Each driven wheel of an 8.5 kg robotic mower turns on one of these shafts, which takes 4.5 Nm from a gearbox, up to 250 N across it when the mower drops off a kerb, and a 100 N side knock at the wheel's foot, 100 mm below. From the gearbox end, the planet carrier's 8.06 mm hexagon covers 0 to 12 mm, 10 × 26 × 8 mm ball bearings cover 16 to 24 and 31 to 39, a 10 mm lip seal covers 39 to 43, and the wheel's 8.1 mm hexagon covers 49 to 67 with its middle plane at 58.5; an M5 screw holds the wheel on. It works in wet grass, the carrier must take no thrust, and 60,000 are needed a year.

A kerb bends the axle most at the outer bearing: 250 N × 23.5 mm on 98 mm³ is 60 MPa. A side knock bends it harder where the wheel's 8 mm hexagon begins: 100 N × 100 mm on 53 mm³ is 190 MPa, near the yield of soft 303, so this needs a test. Stainless 303 machines freely and doesn't rust under the seal.

A 13 mm collar between the bearings, 7 mm long, sets their distance and passes side loads to them instead of to the carrier. Each hexagon measures 9.2 mm over its corners, so bearings and seal slide over it onto their 10 mm seats.

Both seats are turned in one chucking against the tailstock, so they run true to each other. The hexagons are then milled, 13 mm long for the gearbox and 18 mm for the wheel. The wheel end is tapped M5, 11 mm deep.

CAD program (build123d, mm):

```python
"""Wheel axle."""

import math
from build123d import *

SUB = Mode.SUBTRACT
BEARING_X = (108, 123)
AXLE_ENDS, AXLE_D, AXLE_HEX, GEAR_HEX_L, WHEEL_HEX_L = (92, 159), 10, 8, 13, 18


def turn(profile, mode=Mode.ADD):
    """Revolves (radius, z) corners about the z axis."""
    with BuildSketch(Plane.XZ) as section:
        with BuildLine():
            Polyline(*profile, close=True)
        make_face()
    revolve(section.sketch, Axis.Z, mode=mode)


def axle_profile():
    """(radius, z) from the gearbox end: a hexagon at each end, and a collar between the bearings."""
    length, r, tip = AXLE_ENDS[1] - AXLE_ENDS[0], AXLE_D / 2, AXLE_HEX / math.sqrt(3)
    a, b = BEARING_X[0] + 8 - AXLE_ENDS[0], BEARING_X[1] - AXLE_ENDS[0]
    return [(tip - 0.8, 0), (tip, 0.8), (tip, GEAR_HEX_L), (r, GEAR_HEX_L + 1), (r, a), (6.5, a), (6.5, b), (r, b), (r, length - WHEEL_HEX_L - 1), (tip, length - WHEEL_HEX_L), (tip, length - 0.8), (tip - 0.8, length)]


length = AXLE_ENDS[1] - AXLE_ENDS[0]
with BuildPart() as axle:
    turn([(0, 0), *axle_profile(), (0, length)])
    for z, high in ((0, GEAR_HEX_L), (length - WHEEL_HEX_L, WHEEL_HEX_L)):
        with BuildSketch(Plane.XY.offset(z)):
            Circle(6)
            RegularPolygon(AXLE_HEX / 2, 6, major_radius=False, mode=SUB)
        extrude(amount=high, mode=SUB)
    turn([(0, length), (2.5, length), (2.5, length - 11), (2.1, length - 11), (2.1, length - 14), (0, length - 15.3)], SUB)

result = axle.part
```
